The sprayer's canopy stands on thin posts that must come off with a spanner. You are to join a rear post to the frame's top rail.

Use the middle of the rail's upright rear face, on the post's centre line, as datum. The rail is a 40 mm square tube. Two M6 bolts pass through it fore and aft, 40 mm left and right of the datum. The post is a 25 mm square tube that stands on the rail, starting 20 mm above the datum, with its rear face flush with the rail's.

Over rough ground the canopy pulls fore and aft with 63 N on each post, 276 mm above the datum. Behind the rail is free space. We make 40 a year, for outdoor use.

Post and rail share one flush rear face, so a flat plate can lie on both: welded to the post, bolted to the rail. I cut it as an upside-down T from S235.

The crossbar is 120 x 36 mm, inside the rail's 40 mm height, with two 6.6 mm holes 80 mm apart. The bolts stand well outside the post, so a socket reaches them and the post can't rock sideways.

The tongue rises to 48 mm and laps the post by 28 mm. It is 32 mm wide, which leaves 3.5 mm beside the post on each side for a fillet weld.

Where the tongue leaves the rail it bends with 63 N x 256 mm = 16 N m. At 5 mm thick that is about 120 MPa. At 3 mm it would be about 335, over the 235 MPa yield. All corners are rounded to 4 mm. The two inner ones need it most: they lie just where the tongue bends most, and as the pull comes again and again over rough ground, cracks could start there if they were sharp. Laser cutting gives the shape and holes in one pass.

The model, in build123d:

```python
"""Post foot. x runs along the rail, y up and z to the rear; the origin is in the middle of the plate's thickness, 2.5 mm behind the datum."""

import math
from build123d import *

METRIC = {3: (0.5, 3.4, 5.5, 2, 4), 4: (0.7, 4.5, 7, 2.8, 5), 5: (0.8, 5.5, 8, 3.5, 6.2), 6: (1, 6.6, 10, 4, 7), 8: (1.25, 9, 13, 5.3, 9.2),
          10: (1.5, 11, 16, 6.4, 11.4), 12: (1.75, 12.5, 18, 7.5, 14.4), 16: (2, 16.5, 24, 10, 19.6), 20: (1.5, 21, 30, 12.5, 24)}
CLEAR = {d: row[1] for d, row in METRIC.items()}


def outline(points):
    """A face through corners (x, y) or (x, y, radius)."""
    with BuildSketch() as sketch:
        Polygon(*[tuple(p)[:2] for p in points], align=None)
        for x, y, r in (p for p in points if isinstance(p, tuple) and len(p) > 2):
            fillet(min(sketch.vertices(), key=lambda v: math.hypot(v.X - x, v.Y - y)), r)
    return sketch.sketch


FOOT_HOLES = (-40, 40)
FOOT_T = 5
corners = [(-60, -18, 4), (60, -18, 4), (60, 18, 4), (16, 18, 4), (16, 48, 4), (-16, 48, 4), (-16, 18, 4), (-60, 18, 4)]  # the inner ones are rounded against fatigue cracks
t = FOOT_T
holes = [(y, 0, CLEAR[6]) for y in FOOT_HOLES]
slots = ()

with BuildPart() as sheet:
    with BuildSketch():
        add(outline(corners))
        for size in sorted({d for _, _, d in holes}):
            with Locations(*[(x, y) for x, y, d in holes if d == size]):
                Circle(size / 2, mode=Mode.SUBTRACT)
        for x, y, d, travel, degrees in slots:
            with Locations((x, y)):
                SlotCenterToCenter(travel, d, rotation=degrees, mode=Mode.SUBTRACT)
    extrude(amount=t / 2, both=True)

result = sheet.part
```
